- Upper shell of a 50 g toy quadcopter; it carries everything else. 100,000 a year.
- Datum: x to nose, y left, z up from the floor.
- Lower shell meets it at z = 17.5, x −29 to 29.8, y ±15.6; 1.4 × 5 screws at (24.3, 9.6) and (−24.3, −9.6).
- Under each wing the lower shell has a shoulder out to y ±20.3, with a tongue 13.8 wide that rises inside the wing to z 19.
- Two rotor beams swing 85° down on 1.5 × 16 pins along x at y ±23.8, z 24.7. Knuckles are 8.2 wide; the open beams need a stop.
- Each beam's spring leaf: upper face z 27.5, screw at y ±9, locating hole at (∓1.5, ±11.6), 21 N at y ±23.8.
- Board top z 24: screws (−13.5, 9.6), (13.5, −9.6); locating holes at the mirrored corners.
- Power plunger: x 1, z 25.9.
- Barometer foam: on the board at (−13.2, 3.6), 4 thick, held from above.
- Infrared: 3 mm emitter forward at z 27.6; receiver 6.2 × 2.7 × 8 at x −18, top z 42.3.
- Battery socket in the tail: 6.2 wide, z 19.8 to 23.2.
- Design load: 15 N up on one foot at (37, 40).

So many seats in one light shell call for a moulding, and ABS takes screws, press fits and a gloss. The wall is 0.9 mm.

A wing on each side reaches over its beam. Under it, two cheeks hold the pin 0.015 mm tight, and a land stops the open beam. Webs carry the leaf's load from its screw boss and rib to the cheeks, and gussets run from the pin down to the seam. Most inside corners there have R0.45, because a sharp notch would start a crack. Even so, with side walls of 0.9 mm I'd expect the wing's root to yield locally from 6 to 7 N on one foot, which misses the 15 N load by more than half. The foot stands 37 mm to one side of the wing's middle, so 15 N twists the root by 15 × 37 = 555 N mm, and the root is a channel, open below. At 0.9 mm, its walls and roof, together 42 mm long in section, would see 3 × 555 / (42 × 0.9²) = 49 MPa of shear, where ABS yields at about 23 MPa.

So the root's side walls are 3.3 mm thick, grown inward, and spread into the hull's wall. They reach down to the seam, but step up to z 19.3 over the lower shell's tongue. There the two are only 11 mm high and see 555 / (2 × 0.272 × 11 × 3.3²) = 8.5 MPa. The weakest section is then at the pin, where the cheeks are 3.5 mm thick and only 7.7 mm high: 555 / (2 × 0.25 × 7.7 × 3.5²) = 12 MPa. Bending adds about 3 MPa there. These sums leave out the 0.9 mm shell behind the root, the holes in the cheeks and the sharp corners, any of which may yield sooner, so the 15 N case still needs a drop test.

The walls add about 1.2 g. Being over three times as thick as the shell round them, they freeze last, so they will leave sink marks in the gloss and may hold voids, which the sums leave out too. The first mouldings should be sawn through there to look.

Pin holes and emitter opening all run along x, so two slides form them. Posts from the roof reach the board. The power button is a tab cut into the spine, 0.7 mm thick so that it bends, with a post over the plunger. The receiver sits in a pocket on a raised plinth.

The part in CadQuery (millimetres):

```python
"""Canopy."""

import math
import cadquery as cq

WALL, DRAFT, CORE_DRAFT, RIB_DRAFT, SHUT_DRAFT = 0.9, 1.5, 0.7, 0.55, 3.5  # ABS mouldings, at the thinnest wall that fills; steel shuts on steel at SHUT_DRAFT
INSIDE_R = WALL / 2
SIDES = (1, -1)
SCREW_D = 1.4
PILOT_D = 1.1
BOSS_D = 3
PEG_D = 1.2
SEAM, NOSE, TAIL, HULL_HALF, HULL_CORNER = 17.5, 29.8, -29, 15.6, 2.4
CROWN, ROOF_RADIUS, ROOF_X = 35.7, 108, 0.6  # the roof is one arc from tail to nose
SPINE_HALF, SPINE_FALL, SPINE_NOSE, SPINE_TAIL = 6.3, 0.7, 31.5, -29.3
DECK, DECK_FALL, PANEL_STEP = 36.1, 0.27, 0.7  # the deck falls outward from its ridge; the louvre panels lie a step lower
WING_TIP, WING_DRAFT, WING_CORNER = 28.5, 1, 1.2
WING_RIBS = [(9, 19, 19.9), (9.9, 14.8, 16.6)]  # upright on the wing's front face: out to x, from y, to y
WING_PLAN = [(-26.8, 3), (-26.8, 6), (-10.5, 15.2), (-9, 18), (-7.1, WING_TIP), (7.1, WING_TIP), (8.8, 18), (9.5, 15.2), (23.4, 6.2), (23.4, 3)]
HULL_BROW, SPINE_BROW = 27, 33  # radii with which the nose leans back from the seam
LOUVRES = [(-27.2, -11, (7.4, 9.2, 11.1, 13)), (10, 22.4, (8.3, 9.9, 11.5, 13.1))]  # from x, to x, the y of each step
LOUVRE_HIGH, LOUVRE_WIDE = 0.45, 1.2
SCOOP_X, SCOOP_HALF, SCOOP_FLOOR, SCOOP_SLOPE, GRILLE_PITCH = 12.6, 4.5, 33.8, 3.5, 1.4
PLINTH_X, PLINTH_LONG, PLINTH_WIDE, PLINTH_TOP = -18, 6.4, 10, 35
TAB_ROOT, TAB_SHOULDER, TAB_TIP, TAB_HALF, TAB_SLOT, BUTTON_X = -5, 0.6, 2.7, 2.3, 0.6, 1  # the power button is a tab in the spine
TAB_THICK = 0.7  # thinned from below, so that it bends easily
EYE_Z, EYE_D, EYE_SEAT = 27.6, 4.2, 25.4  # the emitter's opening
ROOT_Y = 20.3
ROOT_TOP = 19
SHELL_SCREWS = [(s * 24.3, s * 9.6) for s in SIDES]  # on one diagonal; ribs on the lower shell keep the other two corners flush
PLUG_WIDE = 6.2
PLUG_IN = 4
BOARD_THICK = 0.8
BOARD_Z = 23.2
BOARD_TOP = BOARD_Z + BOARD_THICK
BOARD_SCREWS, BOARD_PEGS = [(-13.5, 9.6), (13.5, -9.6)], [(-13.5, -9.6), (13.5, 9.6)]
PORT_X = TAIL
PORT_PLAY = 0.2
SWITCH_HIGH = 1.4
PLUNGER_HIGH = 0.5
BARO_AT = (-13.2, 3.6)
FOAM_THICK = 4
FOAM_POST_D = 2.4
RECEIVER_TOP = 42.3
RECEIVER_WIDE = 6.2
RECEIVER_THICK = 2.7
RECEIVER_HIGH = 8
RECEIVER_PITCH = 2.54
RECEIVER_PLAY = 0.15
RECEIVER_SEAT, LEG_SLOT = RECEIVER_TOP - RECEIVER_HIGH, 1
FOOT_Y = 39.9
CANT = 2.5
LED_D = 3
PRESS = 0.02
PIN_PRESS = 0.015
PIN_D = 1.5
PIN_Y = -15
PIN_Z = 25.4
HINGE_Y = FOOT_Y + PIN_Y * math.cos(math.radians(CANT)) - PIN_Z * math.sin(math.radians(CANT))
HINGE_Z = PIN_Y * math.sin(math.radians(CANT)) + PIN_Z * math.cos(math.radians(CANT))
KNUCKLE_HALF = 4.1
KNUCKLE_PLAY = 0.15
CHEEK_HOLE_X = 5.8
CHEEK_HOLE_D = 1.5
CHEEK_FOOT = ROOT_TOP + 0.1  # above the tongue on the belly's shoulder
ROOT_WALL = [(4.4, 23), (4.4, 20.6), (6, 15.2), (7.6, 13), (10, 13), (14.5, 15.6), (10, 23)]  # x, y: makes each side wall of the wing's root 3.3 thick or more, from the cheek into the hull's wall
ROOT_STEP = [(12, SEAM - 1), (ROOT_Y - 1.5, SEAM - 1), (ROOT_Y - 1.4, ROOT_TOP - 0.1), (ROOT_Y - 1, ROOT_TOP + 0.3), (24, ROOT_TOP + 0.3), (24, CROWN + 1), (12, CROWN + 1)]  # y, z: the thick wall's lower edge steps over the belly's tongue
ARM_STOP = 1.4
LAND_IN = 2.3
LOBE_ARM = 1.7
LOBE_R = 0.8
LEAF_THICK = 0.4
LEAF_SCREW_Y = 9
LEAF_PEG_AT = (11.6, 1.5)
LEAF_RIB_Y = 14.5
LEAF_RIB_HALF = 3.6
LEAF_WEB = [(0.8, LEAF_SCREW_Y), (KNUCKLE_HALF + 0.6, HINGE_Y - 2)]  # x, y of the ends of each web over the leaf
LEAF_ROWS = [(7, 2), (13.5, 4.6), (15, 4.6), (20.8, 1.7)]  # y, half width
GUIDE_Y, GUIDE_THICK, GUIDE_PLAY, GUIDE_LEAD = 21.3, 1, 0.1, 0.3  # two ribs keep the leaf's nose between the knuckle's ears
NOSE_Z = 2.4
LEAF_Z = HINGE_Z + NOSE_Z


def tan(angle):
    return math.tan(math.radians(angle))


def middle(edge):
    return edge.positionAt(0.5)


def group(parts):
    """The solids of several parts on one stack."""
    return cq.Workplane().newObject([solid for part in parts for solid in part.solids().vals()])


def outline(points, inset=0, corner=0):
    """A polygon, drawn anticlockwise."""
    area = sum(a[0] * b[1] - a[1] * b[0] for a, b in zip(points, [*points[1:], points[0]]))
    wire = cq.Wire.makePolygon([cq.Vector(*p) for p in (points if area > 0 else points[::-1])], close=True)
    if inset:
        wire = wire.offset2D(-inset, "intersection")[0]
    if corner:
        wire = wire.fillet2D(corner, wire.Vertices())
    return cq.Sketch().face(wire)


def panel(x0, x1, half, inset=0, corner=0):
    return outline([(x0, -half), (x1, -half), (x1, half), (x0, half)], inset, corner)


def prism(plan, z0, z1, draft=DRAFT):
    """The plan at z0, narrowing toward z1."""
    post = cq.Workplane("XY", origin=(0, 0, z0)).placeSketch(plan).extrude(abs(z1 - z0), taper=draft)
    return post.mirror("XY", (0, 0, z0)) if z1 < z0 else post


def across(profile, plane, half):
    """A profile on XZ or YZ, drawn out to both sides."""
    return cq.Workplane(plane).workplane(offset=-half).placeSketch(profile).extrude(2 * half)


def turned(points):
    """Points (radius, z), closed along the axis and turned about z."""
    profile = outline([(0, points[0][1]), *points, (0, points[-1][1])])
    return cq.Workplane("XZ").placeSketch(profile).revolve(360, (0, 0), (0, 1))


def rooted(body, features, radius, above=0):
    """The body less those features, rounded where they meet it above that height. Cut from a shell's room, they leave ribs with round roots."""
    rest = body.cut(group(features))
    old = [e for part in (body, *features) for e in part.edges().vals()]
    new = cq.Compound.makeCompound(rest.edges().vals()).cut(*old).Edges()
    return rest.newObject([e for e in new if middle(e).z > above]).fillet(radius)


def post(d, tip, root, lead=0):
    """A boss or core pin, d across at its tip and thicker toward its root; lead chamfers the tip."""
    way = math.copysign(lead, root - tip)
    return turned([*([(d / 2 - lead, tip)] if lead else []), (d / 2, tip + way), (d / 2 + abs(root - tip) * tan(CORE_DRAFT), root)])


def pilot(mouth, deep):
    """The hole that a screw taps from below, with its lead-in."""
    return turned([(SCREW_D / 2 + 0.05, mouth), (PILOT_D / 2 + 0.03, mouth + 0.3), (PILOT_D / 2 - 0.03, mouth + deep)])


def arched(section):
    """A section (y, z) at the crown, swept along the arc of the roof."""
    z = CROWN - ROOF_RADIUS
    roof = cq.Workplane("YZ", origin=(ROOF_X, 0, 0)).placeSketch(section).revolve(54, (0, z), (1, z))
    return roof.rotate((ROOF_X, 0, z), (ROOF_X, 1, z), -27)


def deck_z(y):
    return DECK - DECK_FALL * abs(y)


def under_deck(drop):
    """All that lies that far under the left deck."""
    return arched(outline([(2, 0), (32, 0), *((y, deck_z(y) - drop * math.hypot(1, DECK_FALL)) for y in (32, 2))]))


def behind(nose, radius, inset):
    """All that lies behind an arc which rises from the seam at x = nose."""
    x, z, r = nose - radius, SEAM - radius * tan(DRAFT), radius - inset
    return (
        cq.Workplane("XZ", origin=(0, 20, 0))
        .moveTo(-60, z - r)
        .lineTo(x, z - r)
        .threePointArc((x + r, z), (x, z + r))
        .lineTo(-60, z + r)
        .close()
        .extrude(40)
    )


def scoop(inset):
    """The air scoop in the spine; its floor runs out toward the nose."""
    floor = cq.Plane(cq.Location((SCOOP_X, 0, SCOOP_FLOOR), (0, SCOOP_SLOPE, 0)))
    plans = [
        panel(-grow, 14, SCOOP_HALF + grow, corner=3.3 + grow).moved(cq.Location((0, 0, z)))
        for z, grow in ((-inset, 0.75 * inset - 0.3), (2.5, inset + 0.5))
    ]
    return cq.Workplane(floor).placeSketch(*plans).loft(ruled=True)


def canopy_skin(inset):
    """Hull, wings, spine and plinth, that far under the outer face."""
    hull = (
        prism(panel(TAIL, NOSE + 5, HULL_HALF, inset), SEAM, 40)
        .intersect(under_deck(PANEL_STEP + inset))
        .intersect(behind(NOSE, HULL_BROW, inset))
        .edges()
        .filter(lambda e: middle(e).z > SEAM + 0.1 and middle(e).y > 2.1)
        .fillet(HULL_CORNER - inset)
    )

    wing = prism(outline(WING_PLAN, inset), SEAM, 36, WING_DRAFT)
    if not inset:
        wing = wing.edges().filter(lambda e: middle(e).y > WING_TIP - 1 and abs(e.tangentAt(0.5).z) > 0.9).fillet(WING_CORNER)
    wing = wing.intersect(under_deck(inset))
    if inset == WALL:
        wing = wing.edges().filter(lambda e: middle(e).z > HINGE_Z + 3 and middle(e).y > SPINE_HALF).fillet(INSIDE_R)

    edge = CROWN - SPINE_FALL * (8 / SPINE_HALF) ** 2 - inset
    top = cq.Edge.makeBezier([cq.Vector(-8, edge), cq.Vector(0, 2 * (CROWN - inset) - edge), cq.Vector(8, edge)])
    sides = cq.Wire.makePolygon([cq.Vector(*p) for p in ((8, edge), (8, 0), (-8, 0), (-8, edge))])
    ridge = cq.Sketch().face(cq.Wire.assembleEdges([top, *sides.Edges()]))
    spine = (
        prism(panel(SPINE_TAIL, SPINE_NOSE + 5, SPINE_HALF, inset), SEAM, 40)
        .intersect(arched(ridge))
        .intersect(behind(SPINE_NOSE, SPINE_BROW, inset))
        .edges()
        .filter(lambda e: middle(e).z > SEAM + 0.1 and abs(middle(e).y) < 1)
        .fillet(HULL_CORNER - inset)
    )
    if inset == WALL:
        spine = spine.edges().filter(lambda e: middle(e).z > SEAM + 0.1 and abs(middle(e).y) > 1).fillet(INSIDE_R)

    left = hull.union(wing)
    plinth = prism(panel(PLINTH_X - PLINTH_LONG / 2, PLINTH_X + PLINTH_LONG / 2, PLINTH_WIDE / 2, inset), 31, PLINTH_TOP - inset, 3)
    return left.union(left.mirror("XZ")).union(spine).union(plinth).cut(scoop(inset))


def louvres():
    steps = []
    for x0, x1, places in LOUVRES:
        for y in places:
            z = deck_z(y) - PANEL_STEP
            step = outline([(y - LOUVRE_WIDE, z - 0.2), (y + 0.1, z - 0.4), (y, z + LOUVRE_HIGH), (y - LOUVRE_WIDE, z + LOUVRE_WIDE * DECK_FALL - 0.1)])
            steps.append(arched(step).intersect(prism(panel(x0, x1, 20), 25, 36)))
    return [*steps, *(s.mirror("XZ") for s in steps)]


def wing_ribs():
    ribs = [
        prism(outline([(x - 1, y0), (x, y0), (x, y1), (x - 1, y1)]), SEAM, 36, RIB_DRAFT).intersect(under_deck(PANEL_STEP))
        for x, y0, y1 in WING_RIBS
    ]
    return [*ribs, *(rib.mirror("XZ") for rib in ribs)]


def grille():
    """Five small ribs on the back wall of the scoop."""
    rib = across(outline([(-0.5, -0.4), (2.4, -0.4), (0.1, 1), (-0.5, 1)]), "XZ", 0.4)
    return [rib.translate((SCOOP_X + 0.1 * k * k, k * GRILLE_PITCH, SCOOP_FLOOR - 0.04 * k * k)) for k in range(-2, 3)]


def under_wings():
    """The room below and beside each wing in which its beam swings. It leaves a gusset from under the pin to the seam."""
    cheeks = (
        cq.Workplane("YZ", origin=(-70, 0, 0))
        .moveTo(HINGE_Y, HINGE_Z - 2.7)
        .lineTo(ROOT_Y + 1.9, CHEEK_FOOT)
        .lineTo(ROOT_Y, SEAM)
        .lineTo(ROOT_Y, SEAM - 5)
        .lineTo(70, SEAM - 5)
        .lineTo(70, HINGE_Z + 2)
        .lineTo(WING_TIP, HINGE_Z + 2)
        .threePointArc((HINGE_Y + 3.1, HINGE_Z - 1.6), (HINGE_Y, HINGE_Z - 2.7))
        .close()
        .extrude(140)
    )
    half, lobe = KNUCKLE_HALF + KNUCKLE_PLAY + 0.1, LOBE_ARM + LOBE_R + 0.3
    fork = prism(panel(-half, half, 20), -7, lobe + 1, CORE_DRAFT)
    fork = fork.intersect(across(outline([(-4, -6), (18, -6), (18, ARM_STOP), (LAND_IN, ARM_STOP), (LAND_IN - 0.2, lobe), (-3.9, lobe)]), "YZ", 10))
    left = [cheeks, fork.rotate((0, 0, 0), (1, 0, 0), CANT).translate((0, HINGE_Y, HINGE_Z))]
    return [*left, *(tool.mirror("XZ") for tool in left)]


def hinge_frame(s):
    """Under one wing: the boss and rib on which the leaf lies, and webs that carry their load to the cheeks of the hinge.."""
    seat = LEAF_Z + LEAF_THICK
    above = across(outline([(s * y, z) for y, z in ((0, seat + 0.2), (LEAF_RIB_Y, seat + 0.2), (HINGE_Y, seat + 1.1), (HINGE_Y, CROWN), (0, CROWN))]), "YZ", 10)
    frame = (
        post(BOSS_D, seat, CROWN)
        .translate((0, s * LEAF_SCREW_Y, 0))
        .union(prism(panel(-LEAF_RIB_HALF, LEAF_RIB_HALF, 0.6), CROWN, seat, RIB_DRAFT).translate((0, s * (LEAF_RIB_Y - 0.5), 0)))
        .union(prism(panel(-5, 5, 3), 31, HINGE_Z).translate((0, s * (HINGE_Y + LAND_IN + 2.8), 0)))  # the land that stops the open beam
    )
    for t in SIDES:
        web = outline([(t * (x + k * 0.65), s * y) for (x, y), k in zip([*LEAF_WEB, *LEAF_WEB[::-1]], (-1, -1, 1, 1))])
        cheek = outline([(t * x, s * y) for x, y in ((KNUCKLE_HALF - 0.4, ROOT_Y + 1), (10, ROOT_Y + 1), (10, 30), (KNUCKLE_HALF - 0.4, 30))])
        frame = frame.union(above.intersect(prism(web, CROWN, seat, RIB_DRAFT))).union(prism(cheek, 31, CHEEK_FOOT))
    return frame


def leaf_guides():
    """A rib on each side of each leaf's neck, from the roof down past the leaf, with a lead-in at its tip.."""
    edge, end, tip, root = LEAF_ROWS[-1][1] + GUIDE_PLAY, LEAF_WEB[-1][0], LEAF_Z - GUIDE_LEAD, deck_z(GUIDE_Y) - WALL / 2
    lean = (root - LEAF_Z) * tan(RIB_DRAFT)
    rib = across(outline([(edge + GUIDE_LEAD, tip), (edge, LEAF_Z), (edge - lean, root), (end + lean, root), (end, tip)]), "XZ", GUIDE_THICK)
    rib = rib.intersect(prism(panel(0, end + 1, GUIDE_THICK / 2), root, tip, RIB_DRAFT))
    return [rib.rotate((0, 0, 0), (0, 0, 1), turn).translate((0, s * GUIDE_Y, 0)) for s in SIDES for turn in (0, 180)]


def canopy_room():
    """The inside, less the frames and bosses that carry the beams and the belly."""
    room = rooted(canopy_skin(WALL), [hinge_frame(s) for s in SIDES], INSIDE_R)
    return rooted(room, [post(BOSS_D, SEAM, CROWN, 0.3).translate((x, y, 0)) for x, y in SHELL_SCREWS], INSIDE_R, SEAM + 1)


def canopy_fittings():
    """The posts and seats that hang from the roof."""
    parts = [post(BOSS_D, BOARD_TOP, CROWN).translate((x, y, 0)) for x, y in BOARD_SCREWS]
    for x, y in BOARD_PEGS:
        parts.append(post(PEG_D + 1, BOARD_TOP, CROWN).translate((x, y, 0)))
        parts.append(post(PEG_D, BOARD_Z - 1.4, BOARD_TOP, 0.2).translate((x, y, 0)))
    parts.append(post(1.5, BOARD_TOP + SWITCH_HIGH + PLUNGER_HIGH, CROWN).translate((BUTTON_X, 0, 0)))
    parts.append(post(FOAM_POST_D, BOARD_TOP + FOAM_THICK, CROWN).translate((*BARO_AT, 0)))
    parts.append(prism(panel(PLINTH_X - PLINTH_LONG / 2 + 0.4, PLINTH_X + PLINTH_LONG / 2 - 0.4, PLINTH_WIDE / 2 - 0.4), CROWN, RECEIVER_SEAT - WALL))  # the floor under the receiver
    parts.append(prism(panel(SPINE_TAIL, PORT_X + PLUG_IN, WALL / 2 + 0.05), CROWN, BOARD_TOP, RIB_DRAFT))  # backs the board over the battery socket
    r = EYE_D / 2 + WALL
    tube = (
        cq.Workplane("YZ", origin=(-40, 0, 0))
        .moveTo(r, EYE_Z)
        .lineTo(r + 0.15, CROWN)
        .lineTo(-r - 0.15, CROWN)
        .lineTo(-r, EYE_Z)
        .threePointArc((0, EYE_Z - r), (r, EYE_Z))
        .close()
        .extrude(80)
    )
    parts.append(tube.intersect(prism(panel(EYE_SEAT - 0.1, 40, 5), CROWN, SEAM, CORE_DRAFT)))
    for s in SIDES:
        parts.append(post(PEG_D, LEAF_Z - 0.6, LEAF_Z + LEAF_THICK + 1, 0.2).translate((-s * LEAF_PEG_AT[1], s * LEAF_PEG_AT[0], 0)))
    for s in SIDES:  # the thick side walls of each wing's root
        above = across(outline([(s * y, z) for y, z in ROOT_STEP]), "YZ", 20)
        for t in SIDES:
            parts.append(above.intersect(prism(outline([(t * x, s * y) for x, y in ROOT_WALL]), CROWN, SEAM, RIB_DRAFT)))
    return group(parts).combine().intersect(canopy_skin(WALL / 2))


def canopy_pilots():
    return [*(pilot(SEAM, 5).translate((x, y, 0)) for x, y in SHELL_SCREWS),
            *(pilot(BOARD_TOP, 5).translate((x, y, 0)) for x, y in BOARD_SCREWS),
            *(pilot(LEAF_Z + LEAF_THICK, 5.1).translate((0, s * LEAF_SCREW_Y, 0)) for s in SIDES)]


def cheek_holes():
    return [post(CHEEK_HOLE_D, HINGE_Z + PIN_D / 2 + WALL, 32).translate((t * CHEEK_HOLE_X, s * HINGE_Y, 0)) for s in SIDES for t in SIDES]


def along_x(y, z, points):
    """Points (radius, x), turned about a line along x."""
    return turned(points).rotate((0, 0, 0), (0, 1, 0), 90).translate((0, y, z))


def eye():
    bore = (LED_D - PRESS) / 2
    return along_x(0, EYE_Z, [(bore, EYE_SEAT - 1), (bore, EYE_SEAT + 1.6), (EYE_D / 2 - 0.05, EYE_SEAT + 1.6), (EYE_D / 2 + 0.5, 60)])


def port_notch():
    """The battery socket looks out through the tail."""
    foot, head = SEAM - 1, BOARD_Z + PORT_PLAY
    return prism(panel(SPINE_TAIL - 3, SPINE_TAIL + 2.3, PLUG_WIDE / 2 + PORT_PLAY + (head - foot) * tan(SHUT_DRAFT)), foot, head, SHUT_DRAFT)


def receiver_pocket():
    """The receiver's seat, and the slot for its legs."""
    half, wide = RECEIVER_THICK / 2 + RECEIVER_PLAY, RECEIVER_WIDE / 2 + RECEIVER_PLAY
    pockets = []
    for long, broad, foot, head in (
        (half, wide, RECEIVER_SEAT, PLINTH_TOP + 1),
        (LEG_SLOT / 2, RECEIVER_PITCH + LEG_SLOT / 2, RECEIVER_SEAT - WALL, PLINTH_TOP),
    ):
        grow = (head - foot) * tan(SHUT_DRAFT)
        pockets.append(prism(panel(PLINTH_X - long - grow, PLINTH_X + long + grow, broad + grow), head, foot, SHUT_DRAFT))
    return pockets


def pin_holes(way):
    return [along_x(s * HINGE_Y, HINGE_Z, [((PIN_D - PIN_PRESS) / 2, way * 3), ((PIN_D - PIN_PRESS) / 2, way * 7.2), (PIN_D / 2 + 0.4, way * 8), (PIN_D / 2 + 1.4, way * 60)]) for s in SIDES]


canopy = (
    canopy_skin(0)
    .union(group([*louvres(), *wing_ribs(), *grille()]))
    .cut(canopy_room())
    .union(canopy_fittings())
    .cut(group(under_wings()))
    .union(group(leaf_guides()))
)

ends = [(x, CROWN - (x - ROOF_X) ** 2 / (2 * ROOF_RADIUS) - TAB_THICK) for x in (TAB_ROOT - 0.6, BUTTON_X - 1.5)]
canopy = canopy.cut(across(outline([*ends, *((x, CROWN - 3) for x, _ in ends[::-1])]), "XZ", TAB_HALF + TAB_SLOT / 2))

tabs = []
for grow in (TAB_SLOT, 0):
    half = [(TAB_ROOT - (not grow), TAB_HALF + grow), (TAB_SHOULDER + grow / 2.4, TAB_HALF + grow)]
    tabs.append(prism(outline([*half, (TAB_TIP + grow * 1.4, 0), *((x, -y) for x, y in half[::-1])]), CROWN - 2, CROWN + 1, 0))
canopy = canopy.cut(tabs[0].cut(tabs[1]))

result = canopy.cut(group([*receiver_pocket(), *canopy_pilots(), *cheek_holes(), eye(), port_notch(), *pin_holes(1), *pin_holes(-1)]))
```
